A reducer in a robot's wrist runs in oil, and its back needs a lid. The lid is far out on the arm, so weight counts.

Measured from the reducer's joint face, outward:
- The case's round end, 199.8 mm across, stands 6 mm proud and has an O-ring 3.4 mm up its side.
- Behind it an end shield of 184 mm diameter reaches to 11 mm.
- M4 threads: four, evenly spaced on a 209 mm circle, with one at each edge that may be lowest.
- The case's flange is 250 mm across; stay inside it.
- Oil is filled, vented and drained through the lid with M16 x 1.5 taper screw plugs, 8 mm long and sunk 1 mm. The wrist may be parked with either edge of the lid lowest.
- Washed down; nothing should hold water.
- 400 a year.

A shallow dome sheds water and stays stiff with a thin wall, so it is cast in aluminium A356 with about 6 mm between its local thickenings. It rises 36 mm in the middle. A sand pattern suits this volume, and only the joint face, bore, screw seats, the ports with their recesses and four blind spanner holes in these are machined.

A 200 mm bore, 8 mm deep, slips over the case's end and presses the O-ring, so the lid centres itself. The four M4 heads are sunk into the rim.

There are three oil ports. One is in the middle; the other two lie 80 mm out on opposite sides, so whichever edge is down, one drains and the other vents. These two have flat recesses in the curved skin. The metal behind them is thickened inward to 13 mm above the joint, which leaves 2 mm to the end shield. The recess floor is 21 mm above the joint, so the sunk plug reaches to 12 mm and leaves 1 mm; a plug 10 mm long would strike the shield.

When the wrist rolls the lid face up, closed hollows would hold water: about 1 mm in flat recesses that ended 93 mm from the middle, and 5.5 mm round screw heads in plain round seats. So the recesses run outward to 100 mm, and the skin drops below their floor at 98 mm. The screw seats are milled out through the rim's edge.

The sunk plugs leave hollows of 2 mm round the middle one and 1 mm over the outer two. Once the plugs and screws are tight, these hollows, the sockets and the spanner holes are filled flush with silicone, which is picked out to open them. On a slant, the upper recess can still hold up to 5 ml against its inner wall, and the upper screw seat a few drops, so a wash ends with the lid rolled face down, which empties them.

The part in CadQuery (millimetres):

```python
"""Dome cover."""

import math
import cadquery as cq

STOCK = 3                       # on cast faces that are machined
LEAD_IN = 0.8                   # chamfer on bores and spigots

PLUG_D = 16
PILOT_D, PILOT_DEPTH = 200, 8
DOME_R, DOME_RIM, DOME_H, DOME_WALL = 108, 18, 36, 6
SCREW_CIRCLE, SCREW_CLEAR, SCREW_GRIP = 209, 4.5, 12
PORT_Y, PORT_Z = 80, 21         # the two side ports and their faces


def spin(profile):
    """Revolves (radius, height) points about the Z axis."""
    return cq.Workplane("XZ").polyline(profile).close().revolve(360, (0, 0, 0), (0, 1, 0))


def pad(origin, w, h, r, depth, slope=8):
    """An oblong cast pad that widens from its face up into the wall."""
    grow = depth * math.tan(math.radians(slope))
    face = cq.Sketch().rect(w, h).vertices().fillet(r)
    root = cq.Sketch().rect(w + 2 * grow, h + 2 * grow).vertices().fillet(r + grow)
    return cq.Workplane("XY", origin=origin).placeSketch(face, root.moved(cq.Location(cq.Vector(0, 0, depth)))).loft()


def drilled(d, depth, above, point=118):
    """The room that a drill takes out below the origin, with its pointed end."""
    tip = d / 2 / math.tan(math.radians(point / 2))
    return spin([(0, above), (d / 2, above), (d / 2, -depth), (0, -depth - tip)])


def dome_skin():
    skin = (
        cq.Workplane("XZ")
        .moveTo(0, DOME_H)
        .threePointArc((50, DOME_H - 3.9), (DOME_R + 2, DOME_RIM - 1))
        .lineTo(DOME_R + 3, -STOCK)
        .lineTo(96.5, -STOCK)
        .lineTo(96, 10)
        .lineTo(90, DOME_RIM - 1)
        .lineTo(50, DOME_H - DOME_WALL - 4)
        .lineTo(18, DOME_H - DOME_WALL - 1)
        .lineTo(15, DOME_H - 13)
        .lineTo(0, DOME_H - 13)
        .close()
        .revolve(360, (0, 0, 0), (0, 1, 0))
    )
    room = spin([(0, 0), (DOME_R - 6, 0), (DOME_R - 6, DOME_RIM - 2), (50, DOME_H - DOME_WALL - 1), (0, DOME_H - DOME_WALL)])
    for y in (PORT_Y, -PORT_Y):
        skin = skin.union(pad((0, y, 13), 50, 32, 8, 13, 15).intersect(room))
    return skin


# Open face first, then seats and holes
joint_face = cq.Workplane("XY", origin=(0, 0, -STOCK - 3)).box(2 * DOME_R + 8, 2 * DOME_R + 8, STOCK + 3, centered=(True, True, False))
pilot = spin([(0, 0), (PILOT_D / 2 + LEAD_IN, 0), (PILOT_D / 2, LEAD_IN), (PILOT_D / 2, PILOT_DEPTH), (0, PILOT_DEPTH)])
screw_holes = cq.Workplane("XY").polarArray(SCREW_CIRCLE / 2, 0, 360, 4).circle(SCREW_CLEAR / 2).extrude(SCREW_GRIP + 1)

# Recesses and screw seats run out through the skin, so that they hold no water with the lid face up
screw_seats = cq.Workplane("XY", origin=(0, 0, SCREW_GRIP)).polarArray(112.5, 0, 360, 4).slot2D(24, 8).extrude(12)
drain_recesses = (
    cq.Workplane("XY", origin=(0, 0, PORT_Z))
    .pushPoints([(0, 83.5), (0, -83.5)])
    .rect(46, 33)
    .extrude(10)
    .edges("|Z")
    .fillet(7)
)

top_port = cq.Workplane("XY", origin=(0, 0, DOME_H - 14)).circle(PLUG_D / 2).extrude(14 + 8)
side_ports = (
    cq.Workplane("XY", origin=(0, 0, PORT_Z - 9))
    .pushPoints([(0, PORT_Y), (0, -PORT_Y)])
    .circle(PLUG_D / 2)
    .extrude(9 + 8)
)

dome = (
    dome_skin()
    .cut(joint_face)
    .cut(pilot)
    .cut(screw_holes)
    .cut(screw_seats)
    .cut(drain_recesses)
    .cut(top_port)
    .cut(side_ports)
)

# Silicone fills the spanner holes, the sockets and the hollows at the plugs once all is tight
dome = dome.cut(drilled(22, 0.5, 8).translate((0, 0, DOME_H)))
for y in (PORT_Y, -PORT_Y):
    for x in (-16, 16):
        dome = dome.cut(drilled(5, 3, 1).translate((x, y, PORT_Z)))

result = dome
```
